Rear end of a servo motor: it carries the rotor's tail bearing, the encoder and the power connector. Datum: frame joint and axis, seen from behind; depths run rearwards.

- Frame: bore 120.08, 3 deep. Four M5 x 40 screws, one 34.5 left and 58 up, the rest by quarter turns.
- Bearing: 47 outside, 5 to 19, free to slide. A 2.2 mm spring washer behind it pushes with 90 N. A 17 mm shaft passes out.
- Winding and leads: between 57 and 112 across, to depth 16; 18 near their exit, but only 13 at the cover screws and 6 at the earth screw.
- Connector box: sits 67 above the axis. Four M3 at depths 4 and 22, 38.5 left and 12.5 right. Leads pass through a 14 mm sleeve, 13 left, depth 13.
- Encoder board: three M3 on a 54 circle, one straight below the axis, at 45.5.
- Encoder cover: bore 76, seat at 27.2, four M4 on a 93 circle, one straight above the axis.
- Earth screw M4 inside, 32.5 right, level with the axis.
- IP67. 3,000 a year.

So many seats in one place call for a die casting, in A380. Bearing hub, board posts, cover stops and connector pad all come from one die that opens along the axis. A slide makes the lead hole.

The inside is a ring-shaped room, 115 across, round the bearing hub, with a 4 mm floor and side walls of about 6. Four ribs, 3.5 mm thick at the floor and 3.15 at their free edge, tie the hub to the wall. The corners are cored from inside, and blind pins thin the metal beside the screws, so no thick lumps are left to shrink.

Only joint faces, fits and holes are machined, such as the 120.06 spigot and the 47.02 bearing bore. The bearing has 0.02 of play because it must slide under the spring washer.

All threads are blind, so no water follows a screw inside. The cover's ears clamp on 1.2 mm stops, which set the squeeze of its gasket. A low ring, 3 high, centres the cover.

The part in FreeCAD (millimetres):

```python
"""Rear bracket."""

import math
import FreeCAD as App
import Part
from FreeCAD import Vector

SLIP = 0.02  # play of a seat or a key
LEAD_IN = 0.5
PITCH = {3: 0.5, 4: 0.7, 5: 0.8, 8: 1.25}
TAP_DRILL = {3: 2.5, 4: 3.3, 5: 4.2, 8: 6.8}
CLEARANCE = {3: 3.4, 4: 4.5, 5: 5.5, 8: 9}
DIE_STOCK = 0.6  # on the machined faces of a die casting
DRAFT = 1
TAIL_BEARING = (20, 47, 14)  # 6204
WAVE = (39.2, 46.6, 2.2)  # as fitted
MOTOR_CORNER_D = 162
FRAME_AT, FRAME_L = 17, 62
FRAME_W, FLAT_W, FRAME_ROUND_D = 127, 83, 126
TOP_GROOVES = [(8.9, 1.5), (14.7, 2.5), (20.5, 4), (26.3, 5.5)]
TIE_SCREW = (-34.5, 58)  # the upper one of four
GASKET_LAND = 3.5  # the least width of joint face outside the corner pockets, for the liquid gasket
CORE_X, CORE_W, CORE_FROM = 31.5, 12, 40.5
CORES = [(-CORE_X, TIE_SCREW[1] - CLEARANCE[5] / 2 - GASKET_LAND), (CORE_X, FRAME_W / 2 - TOP_GROOVES[-1][1] - GASKET_LAND)]  # across, up to
BACK_PIN, BACK_PIN_D, BACK_PIN_END, PAD_PINS = (25, 58.7), 5, 5, [(-1, 62.5), (6, 62.3)]  # one of eight blind holes that thin the bracket from its back, and two more under its pad
SPIGOT_L = 2.5
REAR_ROOM_D = 115
FRAME_SWELL = (0.06, 0.08)  # of its front and rear seat once it is shrunk on; the brackets' spigots fit the swollen seats
REAR_AT, REAR_L = FRAME_AT + FRAME_L, 26
REAR_WALL, RIB_T, INNER_BOSS_D, INNER_BOSS_Z = 4, 3, 9, 15.5
TAIL_BEARING_Z, TAIL_D = 5, 17
EARTH_STUD = (32.5, 0)
EARTH_Z = 15.5
EARTH_THREAD_L = 6.5
PAD_H, PAD_W = 67, 57
STATOR_D = 120
REAR_SPIGOT_D = STATOR_D + FRAME_SWELL[1] - SLIP
BUS_R = {"star": 40.5, "W": 46.6, "V": 49.2, "U": 51.8}
BOX_AT, BOX_Y = 85, -13
FOOT_X = REAR_AT + REAR_L / 2 - BOX_AT
FOOT_PITCH, FOOT_THREAD_L = (18, 51), 5
LEAD_HOLE_D = 14
CAN_D = 83
CAN_WALL = 3.5
EAR_STOP_D = 8
EAR_STOP_H = 1.2
CAN_PILOT_H = 3
EAR_PCD = 93
EAR_THREAD_L = 8
POST_PCD, POST_D, POST_H, POST_THREAD_L = 54, 7, 19.5, 7


def polar(radius, angle):
    return radius * math.cos(math.radians(angle)), radius * math.sin(math.radians(angle))


def on_circle(diameter, count, phase=0):
    return [polar(diameter / 2, phase + k * 360 / count) for k in range(count)]


def on_grid(pitch_x, pitch_y, x=0, y=0):
    return [(x + i * pitch_x / 2, y + j * pitch_y / 2) for i, j in ((1, 1), (-1, 1), (-1, -1), (1, -1))]


def on_eight(x, y):
    """This place and its mirror image, on each side of a square."""
    return [place for side in (-1, 1) for place in on_circle(2 * math.hypot(x, y), 4, math.degrees(math.atan2(y, side * x)))]


def placed(shape, places):
    """A copy of the shape at each place."""
    return [shape.translated(Vector(*place)) for place in places]


def on_sides(shape):
    """A copy of the shape on each side of a square."""
    return [shape.rotated(Vector(0, 0, 0), Vector(0, 0, 1), angle) for angle in (0, 90, 180, 270)]


def upward(shape):
    """Turns z onto a round piece's y."""
    return shape.rotated(Vector(0, 0, 0), Vector(1, 0, 0), -90)


def contour(points, bore=False):
    """The (radius, z) corners of a turned contour, with its chamfers worked in."""
    line = [Vector(p[0] / 2, 0, p[1]) for p in points]
    face = Vector(1 if bore else -1, 0, 0)
    around = [line[0] + face, *line, line[-1] + face]
    corners = []
    for before, corner, after, (_, _, *edge) in zip(around, line, around[2:], points):
        corners += [corner + (v - corner).normalize() * edge[0] for v in (before, after)] if edge else [corner]
    return [(c.x, c.z) for c in corners]


def turned(outside, bore=None):
    """A turned shape about z."""
    bore = bore or [(0, outside[0][1]), (0, outside[-1][1])]
    corners = list(dict.fromkeys(contour(outside) + contour(bore, True)[::-1]))
    half = Part.makePolygon([Vector(r, 0, z) for r, z in corners + corners[:1]])
    return Part.Face(half).revolve(Vector(0, 0, 0), Vector(0, 0, 1), 360)


def outline(arcs, z, inset=0):
    """A closed wire of arcs, with lines between those that don't touch.

    An arc is (x, y, radius, first angle, last angle) of its outward normal; a hollow one has a negative radius.
    """
    bends = []
    for x, y, radius, first, last in arcs:
        offsets = [polar(radius - inset, angle) for angle in (first, (first + last) / 2, last)]
        bends.append([Vector(x + dx, y + dy, z) for dx, dy in offsets])
    edges = []
    for bend, following in zip(bends, bends[1:] + bends[:1]):
        edges.append(Part.Arc(*bend).toShape())
        if (following[0] - bend[2]).Length > 1e-6:
            edges.append(Part.LineSegment(bend[2], following[0]).toShape())
    return Part.Wire(edges)


def drafted(arcs, start, end, taper):
    """A prism on this outline, which narrows from z = start to z = end."""
    inset = abs(end - start) * math.tan(math.radians(taper))
    return Part.makeLoft([outline(arcs, start), outline(arcs, end, inset)], True, True)


def drill_depth(size, thread_length):
    return thread_length + 2.5 * PITCH[size]


def tapped_hole(size, length):
    """A blind tapped hole that opens at z = 0 and runs toward -z."""
    core, depth = TAP_DRILL[size], drill_depth(size, length)
    return turned([(0, -depth - 0.18 * core), (core, -depth), (core, -length), (size, -length), (size, 0)])


def frame_outline(pad_top):
    """Four flats round the stator, with the corners left free for the motor bolts."""
    hollow, edge = 4, 1
    near = FLAT_W / 2 + hollow
    far = math.sqrt((FRAME_ROUND_D / 2 + hollow) ** 2 - near ** 2)
    angle = math.degrees(math.atan2(near, far))
    flat, side = FLAT_W / 2 - edge, FRAME_W / 2 - edge
    quarter = [
        (side, flat, edge, 0, 90),
        (far, near, -hollow, 90, angle),
        (0, 0, FRAME_ROUND_D / 2, angle, 90 - angle),
        (near, far, -hollow, 90 - angle, 0),
        (flat, side, edge, 0, 90),
    ]
    arcs = []
    for _ in range(4):
        arcs += quarter
        quarter = [(-y, x, radius, first + 90, last + 90) for x, y, radius, first, last in quarter]
    # the pad takes the place of the upper left corner
    left, right = BOX_Y - PAD_W / 2, BOX_Y + PAD_W / 2
    arcs[5:6] = [
        (right + edge, FRAME_W / 2 + edge, -edge, 90, 0),
        (right - edge, pad_top - edge, edge, 0, 90),
        (left + edge, pad_top - edge, edge, 90, 180),
    ]
    return arcs


TIE_ANGLE = math.degrees(math.atan2(TIE_SCREW[1], TIE_SCREW[0]))
TIE_HOLES = on_circle(2 * math.hypot(*TIE_SCREW), 4, TIE_ANGLE)
EAR_HOLES = on_circle(EAR_PCD, 4)
POST_HOLES = on_circle(POST_PCD, 3, 30)
FOOT_HOLES = on_grid(*FOOT_PITCH, x=FOOT_X)
PAD_HOLES = [(BOX_Y + y, BOX_AT - REAR_AT + x) for x, y in FOOT_HOLES]  # across, along


def rib(inner, outer, start, end):
    """A drafted radial rib along +x, which stands on z = start and ends at z = end."""
    wires = []
    for z, inset in ((start, 0), (end, abs(end - start) * math.tan(math.radians(2)))):
        x1, x2, y = inner + inset, outer - inset, (RIB_T + 0.6) / 2 - inset
        wires.append(Part.makePolygon([Vector(x1, -y, z), Vector(x2, -y, z), Vector(x2, y, z), Vector(x1, y, z), Vector(x1, -y, z)]))
    return Part.makeLoft(wires, True, True)


def boss(diameter, start, end):
    """A drafted boss of this diameter at its end."""
    return turned([(diameter + 0.07 * abs(end - start), start), (diameter, end)])


def die_core(arcs, start, end, taper, radius=0.8):
    """The steel that makes a drafted pocket: it enters at the outline, and its end is rounded."""
    core = drafted(arcs, start, end, taper)
    return core.makeFillet(radius, [e for e in core.Edges if abs(e.CenterOfMass.z - end) < 0.01])


def corner_cores(start, end):
    """Pockets that open from a bracket's room into its eight corners"""
    pockets, r = [], 2
    for x, top in CORES:
        left, right = x - CORE_W / 2 + r, x + CORE_W / 2 - r
        arcs = [
            (right, top - r, r, 0, 90),
            (left, top - r, r, 90, 180),
            (left, CORE_FROM + r, r, 180, 270),
            (right, CORE_FROM + r, r, 270, 360),
        ]
        pockets += on_sides(die_core(arcs, start, end, DRAFT))
    return pockets


def spigot_gaps(start):
    """The spigot ends square at each of those pockets."""
    gaps, width = [], CORE_W + 0.6
    for x in (-CORE_X, CORE_X):
        gaps += on_sides(Part.makeBox(width, STATOR_D / 2 - CORE_FROM, SPIGOT_L, Vector(x - width / 2, CORE_FROM, start - SPIGOT_L)))
    return gaps


def cored_holes(places, diameter, start, end):
    """Tapered pins that stay under this diameter."""
    return placed(boss(diameter - 0.07 * abs(end - start), start, end), places)


TAIL_FLOOR_Z = TAIL_BEARING_Z + TAIL_BEARING[2] + WAVE[2]
REAR_SPIGOT = [(REAR_SPIGOT_D, -SPIGOT_L, LEAD_IN), (REAR_SPIGOT_D, 0), (MOTOR_CORNER_D + 2, 0)]
REAR_BORE = [(TAIL_BEARING[1] + SLIP, TAIL_BEARING_Z - 1, LEAD_IN), (TAIL_BEARING[1] + SLIP, TAIL_FLOOR_Z), (TAIL_D + 1, TAIL_FLOOR_Z), (TAIL_D + 1, REAR_L)]
CAN_BORE = CAN_D - 2 * CAN_WALL


def lead_core():
    """The slide that casts the hole of the leads under size"""
    return upward(boss(LEAD_HOLE_D - 2, PAD_H + 30, BUS_R["U"])).translated(Vector(BOX_Y, 0, REAR_L / 2))


def rear_bracket_casting():
    s, floor = DIE_STOCK, REAR_L - REAR_WALL
    casting = drafted(frame_outline(PAD_H + 2), -s, REAR_L, DRAFT)
    casting = casting.fuse(turned([(STATOR_D + 2 * s, -SPIGOT_L - s), (STATOR_D + 3 * s, -s)])).removeSplitter()
    # room for the end windings and the bus rings, round the bearing hub
    room = turned([(REAR_ROOM_D + 1, -15), (REAR_ROOM_D - 1, floor)], [(54, -15), (56, floor)])
    room = room.makeFillet(1.5, [e for e in room.Edges if abs(e.BoundBox.ZMin - floor) < 0.01])
    casting = casting.cut(room)
    casting = casting.cut(turned([(70, -SPIGOT_L - s), (70, TAIL_BEARING_Z - 1 - s), (TAIL_BEARING[1] - 1.5 * s, TAIL_BEARING_Z - 1 - s), (TAIL_BEARING[1] - 3.5 * s, TAIL_FLOOR_Z - s),
                                  (TAIL_D, TAIL_FLOOR_Z - s), (TAIL_D - s, REAR_L)]))
    casting = casting.cut(corner_cores(-s, floor)).removeSplitter()
    casting = casting.cut(spigot_gaps(-s)).removeSplitter()
    casting = casting.cut(cored_holes(on_eight(*BACK_PIN) + PAD_PINS, BACK_PIN_D, REAR_L, BACK_PIN_END))
    casting = casting.cut(lead_core())
    casting = casting.cut(cored_holes(TIE_HOLES, CLEARANCE[5] - s / 2, -s, REAR_L))
    casting = casting.fuse(on_sides(rib(26, REAR_ROOM_D / 2 + 2, floor + 1, INNER_BOSS_Z + 1))).removeSplitter()
    casting = casting.fuse(placed(boss(INNER_BOSS_D, floor + 1, INNER_BOSS_Z), EAR_HOLES)).removeSplitter()
    casting = casting.fuse(placed(boss(EAR_STOP_D, REAR_L, REAR_L + EAR_STOP_H), EAR_HOLES)).removeSplitter()
    # the earth screw's boss leans on the hub
    x, y = EARTH_STUD
    slot = [(x, y, INNER_BOSS_D / 2, -90, 90), (x - 3, y, INNER_BOSS_D / 2, 90, 270)]
    casting = casting.fuse(drafted(slot, floor + 1, EARTH_Z, 2)).removeSplitter()
    # pilot of the encoder cover and posts of the board
    pilot = turned([(CAN_BORE - 0.3, REAR_L), (CAN_BORE - 0.8, REAR_L + CAN_PILOT_H)], [(CAN_BORE - 6, REAR_L), (CAN_BORE - 5.5, REAR_L + CAN_PILOT_H)])
    posts = placed(boss(POST_D, REAR_L, REAR_L + POST_H + s), POST_HOLES)
    return casting.fuse([pilot] + posts).removeSplitter()


top = REAR_L + POST_H
hub = [(70, TAIL_BEARING_Z - 1), (70, -SPIGOT_L)]
bracket = rear_bracket_casting()
bracket = bracket.common(turned(hub + REAR_SPIGOT + [(MOTOR_CORNER_D + 2, top)], REAR_BORE[:-1] + [(TAIL_D + 1, top)]))
bracket = bracket.cut(Part.makeBox(200, 20, 100, Vector(-100, PAD_H, -20)))
bracket = bracket.cut(placed(Part.makeCylinder(CLEARANCE[5] / 2, 100, Vector(0, 0, -20)), TIE_HOLES))
bracket = bracket.cut(placed(tapped_hole(4, EAR_THREAD_L), [(x, y, REAR_L + EAR_STOP_H) for x, y in EAR_HOLES]))
bracket = bracket.cut(placed(tapped_hole(3, POST_THREAD_L), [(x, y, top) for x, y in POST_HOLES]))
earth_hole = tapped_hole(4, EARTH_THREAD_L).rotated(Vector(0, 0, 0), Vector(1, 0, 0), 180)
bracket = bracket.cut(earth_hole.translated(Vector(*EARTH_STUD, EARTH_Z)))
bracket = bracket.cut(placed(upward(tapped_hole(3, FOOT_THREAD_L)), [(x, PAD_H, z) for x, z in PAD_HOLES]))
bracket = bracket.cut(Part.makeCylinder(LEAD_HOLE_D / 2, 2 * (PAD_H - BUS_R["U"]), Vector(BOX_Y, BUS_R["U"], REAR_L / 2), Vector(0, 1, 0)))

result = bracket.removeSplitter()
Part.show(result)
```
